For the wrist of a pole we need a knob that closes a toothed lock by hand, in gloves.

It runs on a fixed pin with an M8 thread and presses on the flat back of a steel disc. Take that back as datum. It lies 2.7 mm deep in an opening, at least 34.2 mm across, in the wrist's cheek. The disc has a 10 mm hole. The pin's full thread runs from 1.8 to 16.8 mm outwards.

To free the lock, the knob backs off 1.75 mm; a spring follows with the disc. When the wrist carries its full 50 N m, the teeth (45° flanks, 13.5 mm mean radius) try to push the disc off, and the knob has to hold it. Rain, mud, −20 to 55 °C. 120 a year.

The teeth carry 50 / 0.0135 = 3.7 kN, and 45° flanks turn all of it into thrust if friction is ignored. The thread takes this, so the knob is tapped M8 through its full 19 mm and uses the whole 15 mm of the pin's thread. That suits 6061-T6 without an insert. The pin ends 2.2 mm below the outer face.

A 22 mm hub, 5 mm high, reaches into the opening and presses on the disc. It keeps the wide head 2.3 mm clear of the cheek, so the knob always tightens on the disc and never on the wrist. After its chamfer the hub's face is 19 mm across, which gives 18 MPa on the disc.

The head is 36 mm across, with six flutes 3 mm deep for gloved fingers. Freeing the lock takes 1.75 / 1.25 = 1.4 turns. The knob is turned and tapped from bar; the flutes are milled.

The part in FreeCAD (millimetres):

```python
"""Lobed knob."""

import FreeCAD as App
import Part
from FreeCAD import Vector

KNOB_D, KNOB_H, KNOB_HUB_D, KNOB_HUB_H, KNOB_LOBES, KNOB_FLUTE_R = 36, 19, 22, 5, 6, 6
WRIST_THREAD = 8
Z = Vector(0, 0, 1)

edge = 1.5
hub_r, knob_r = KNOB_HUB_D / 2, KNOB_D / 2

# (radius, station) along the turned face; outer corners are chamfered
outer = [
    (hub_r - edge, 0),
    (hub_r, edge),
    (hub_r, KNOB_HUB_H),
    (knob_r - edge, KNOB_HUB_H),
    (knob_r, KNOB_HUB_H + edge),
    (knob_r, KNOB_H - edge),
    (knob_r - edge, KNOB_H),
]
rim = [(0, 0), *outer, (0, KNOB_H), (0, 0)]
section = Part.Face(Part.makePolygon([Vector(r, 0, z) for r, z in rim]))
knob = section.revolve(Vector(0, 0, 0), Z, 360)

flutes = []
for k in range(KNOB_LOBES):
    flute = Part.makeCylinder(KNOB_FLUTE_R, KNOB_H, Vector(KNOB_D / 2 + KNOB_FLUTE_R / 2, 0, 0))
    flutes.append(flute.rotated(Vector(0, 0, 0), Z, k * 360 / KNOB_LOBES))
knob = knob.cut(flutes)

knob = knob.cut(Part.makeCylinder(WRIST_THREAD / 2, KNOB_H, Vector(0, 0, KNOB_H), -Z))

result = knob
Part.show(result)
```
